A tape winder's rotor has a 32 mm slot at 180° for the harness and turns at 500 rpm; this part is the rail on which it runs, and 200 are made a year. From the rotor's axis and the guide wheels' middle plane, five wheels with 90° vee grooves stand outside, the grooves' roots reaching in to radius 44.02 mm, and six 9 mm rollers inside at radius 31.48 mm; the rotor's gear ring begins 2 mm forward, with 3.4 mm screw holes at radius 39.2 mm, ±84 and ±96°, and 3 mm dowels at ±130°, and a fixed floor lies 3.5 mm behind. Each wheel may press with 118 N along the axis, and wheels and rollers must pass the slot without a knock, in grease that picks up lint.

Small hard wheels roll on this ring all day, so it is 42CrMo4, nitrided after machining. It is turned from tube and slotted. Slotting lets it spring, so vee and bore are ground last, with the ring fixed to a face plate by its own dowel and screw holes.

It is 4 mm thick, which fills the space up to the gear ring and leaves 1.5 mm to the floor. The rim is a 90° vee with a 0.6 mm flat, so it does not bottom in the grooves. The bore is 72 mm, for 0.02 mm of play at each roller.

Beyond ±147° the rim falls away on a tighter arc, by about 0.7 mm at the slot, and the bore runs out along its tangents. So the ends slide into wheels and rollers gently.

The dowel holes are blind, so that no dowel can creep out toward the housing.

CAD program (build123d, mm):

```python
"""Track ring. The origin lies on the rotor's axis in the ring's rear face, 2 mm behind the guide wheels' middle plane; Z points forward."""

import math
from build123d import *

def polar(r, angle, about=(0, 0)):
    return about[0] + r * math.cos(math.radians(angle)), about[1] + r * math.sin(math.radians(angle))


REAM_STOCK, REAM_SHORT = 0.2, 0.5  # a reamer's pilot hole is so much narrower and deeper
DOWEL_D = 3
SLOT_W = 32
TRACK_T = 4
VEE_R = 44
VEE_LAND = 0.6
TRACK_R, VEE_FLANK = VEE_R - VEE_LAND / 2, (TRACK_T - VEE_LAND) / 2
RIM_ARC = 147
RIM_LEAD_R = 24
RIM_LEAD_ARC = 40
BORE_ARC = 142
TRACK_TIP_R = 1.5
RING_BORE_R = 36
RING_SCREW_R = 39.2
RING_SCREWS = [polar(RING_SCREW_R, a) for a in (84, 96, -84, -96)]
RING_DOWELS = [polar(RING_SCREW_R, a) for a in (-130, 130)]  # the dowels tie this slender ring's ends to the rotor in front of it
RING_DOWEL_SEAT = 2.6
DOWN = (Align.CENTER, Align.CENTER, Align.MAX)


def level(points, z):
    return [Pos(*p, z) for p in points]


def blunted(shape, r):
    """The sketch with its sharp corners rounded."""
    edges = shape.face().outer_wire().order_edges()
    corners = [b @ 0 for a, b in zip(edges, [*edges[1:], edges[0]]) if (a % 1).get_angle(b % 0) > 5]
    with BuildSketch() as sketch:
        add(shape)
        fillet([sketch.vertices().sort_by_distance(p)[0] for p in corners], r)
    return sketch.sketch


def drill(places, d, depth):
    """Holes that run from each place down its -Z."""
    with Locations(*places):
        Cylinder(d / 2, depth, align=DOWN, mode=Mode.SUBTRACT)


def ream_blind(places, d, depth):
    drill(places, d, depth)
    drill(places, round(d - REAM_STOCK, 1), depth + REAM_SHORT)


def track_rim():
    """Toward both tips it falls away on a tighter arc, so that they run into the wheels without a knock."""
    with BuildSketch() as rim:
        with BuildLine():
            CenterArc((0, 0), TRACK_R, -RIM_ARC, 2 * RIM_ARC)
            leads = [CenterArc(polar(TRACK_R - RIM_LEAD_R, side * RIM_ARC), RIM_LEAD_R, side * RIM_ARC, side * RIM_LEAD_ARC) for side in (-1, 1)]
            Line(*[lead @ 1 for lead in leads])
        make_face()
    return rim.sketch


def track_profile():
    """The bore runs out along its tangents, which lead the tips over the rollers."""
    with BuildSketch() as profile:
        add(track_rim())
        Circle(RING_BORE_R, mode=Mode.SUBTRACT)
        Polygon(polar(RING_BORE_R, BORE_ARC), (RING_BORE_R / math.cos(math.radians(BORE_ARC)), 0), polar(RING_BORE_R, -BORE_ARC), align=None, mode=Mode.SUBTRACT)
        Rectangle(TRACK_R, SLOT_W, align=(Align.MAX, Align.CENTER), mode=Mode.SUBTRACT)
    return blunted(profile.sketch, TRACK_TIP_R)


with BuildPart() as track:
    extrude(track_rim(), TRACK_T, dir=(0, 0, 1))
    chamfer(track.faces().filter_by(Axis.Z).edges(), VEE_FLANK)
    extrude(track_profile(), TRACK_T, dir=(0, 0, 1), mode=Mode.INTERSECT)
    drill(level(RING_SCREWS, TRACK_T), 3, TRACK_T)  # M3
    ream_blind(level(RING_DOWELS, TRACK_T), DOWEL_D, RING_DOWEL_SEAT)  # blind, so that no dowel can creep out

result = track.part
```
